The air filter of a truck's model engine has two foam rings, one inside the other, on a rubber elbow. This part carries the foams and leads clean air into the elbow. Heights count from the elbow's end.

- Elbow: 18 mm bore with a 19.2 mm groove, 6 to 9 mm inside its end.
- Foams: 20 to 32 mm and 32 to 44 mm diameter, 41 mm long when free, to be squeezed by about 1 mm.
- A cap closes the far end. It is 3 mm thick at the middle and held by one M3 × 10 screw with a 0.5 mm washer.
- Air: 3 litres a second, into a throat of 57 mm² that the base must not restrict.
- No dust may pass the foams' ends.
- Oiled foam, fuel mist, hard landings.
- 20,000 a year.

The foam cannot carry itself, so the base is disc, cage and screw post in one PA6 moulding.

A cross of 2 mm ribs, 20.4 mm wide and 40 mm tall, fills the inner foam's bore and leaves four channels. They lead to a 15.2 mm outlet. With ribs and post taken off, about 108 mm² stays open there, nearly twice the throat.

At the middle a post tapers from 7.2 to 6.3 mm. It is cored from below to keep its wall even, and its top is tapped M3 for 8 mm; the screw uses 6.5 mm.

The 40 mm disc has a ring, 1.8 mm high, that sinks into the inner foam's end and blocks dust there. The 40 mm height gives the foams their 1 mm squeeze.

The 19.2 mm spigot stretches the elbow by 7%. Its 20.4 mm bead snaps into the groove.

The model, in FreeCAD:

```python
"""Filter base."""

from math import radians, tan

import FreeCAD as App
import Part
from FreeCAD import Vector

needle_thread = (3, 0.5)
elbow_bore = 18
filter_d = 44
foam_d = 32
cage_d = 20
foam_length = 40
base_t = 1.6


def turned(profile, z=0):
    """Revolves a profile of diameters and heights about the z axis, from height z."""
    points = [(0, profile[0][1]), *[(d / 2, h) for d, h in profile], (0, profile[-1][1])]
    corners = [Vector(x, 0, z + h) for x, h in dict.fromkeys(points)]
    face = Part.Face(Part.makePolygon(corners + corners[:1]))
    return face.revolve(Vector(0, 0, 0), Vector(0, 0, 1), 360)


def point(d):
    """The length of a drill's point."""
    return d / 2 * tan(radians(20))


def tapped(thread, depth):
    """The profile of a blind tapped hole below z = 0."""
    d, pitch = thread
    core, floor = d - pitch, -depth - 2 * pitch
    return [(0, floor - point(core)), (core, floor), (core, -depth), (d, -depth), (d, 0)]


def ring(outside, inside, height):
    return Part.makeCylinder(outside / 2, height).cut(Part.makeCylinder(inside / 2, height))


def tapered_rib(length, width, height, taper):
    """A centred upright rib whose four sides lean in by taper degrees."""
    x, y = length / 2, width / 2
    inset = height * tan(radians(taper))
    # a wedge narrows along y, so it is stood up about the x axis
    wedge = Part.makeWedge(-x, 0, -y, -y + inset, -x + inset, x, height, y, y - inset, x - inset)
    return wedge.rotated(Vector(0, 0, 0), Vector(1, 0, 0), 90)


foam_rib = ((foam_d + cage_d) / 2 + 1.2, (foam_d + cage_d) / 2 - 1.2, 1.8)  # on base and cap: it sinks into the foam, so that no dust passes the ends
foam_top, base_d, base_bore, base_spigot, post_thread = base_t + foam_length, filter_d - 4, 15.2, -9, 8


def base_blank():
    """Spigot, disc, and a cross of ribs that carries the foam and the screw's post."""
    spigot = [
        (elbow_bore, base_spigot),
        (elbow_bore + 2.4, base_spigot + 2.6),
        (elbow_bore + 1.2, base_spigot + 3),
        (elbow_bore + 1.2, 0),
        (base_d, 0),
        (base_d, base_t),
    ]
    top = Vector(0, 0, base_t)
    body = turned(spigot).cut(turned([(base_bore + 0.3, base_spigot), (base_bore, base_t)]))
    body = body.multiFuse([
        tapered_rib(cage_d + 0.4, 2, foam_length, 0.6).translated(top),
        tapered_rib(2, cage_d + 0.4, foam_length, 0.6).translated(top),
        ring(*foam_rib).translated(top),
        turned([(7.2, base_t), (6.3, foam_top)]),
    ]).removeSplitter()
    return body.cut(turned([(4.4, base_t), (3.6, foam_top - 13)]))


result = base_blank().cut(turned(tapped(needle_thread, post_thread), foam_top)).removeSplitter()
Part.show(result)
```
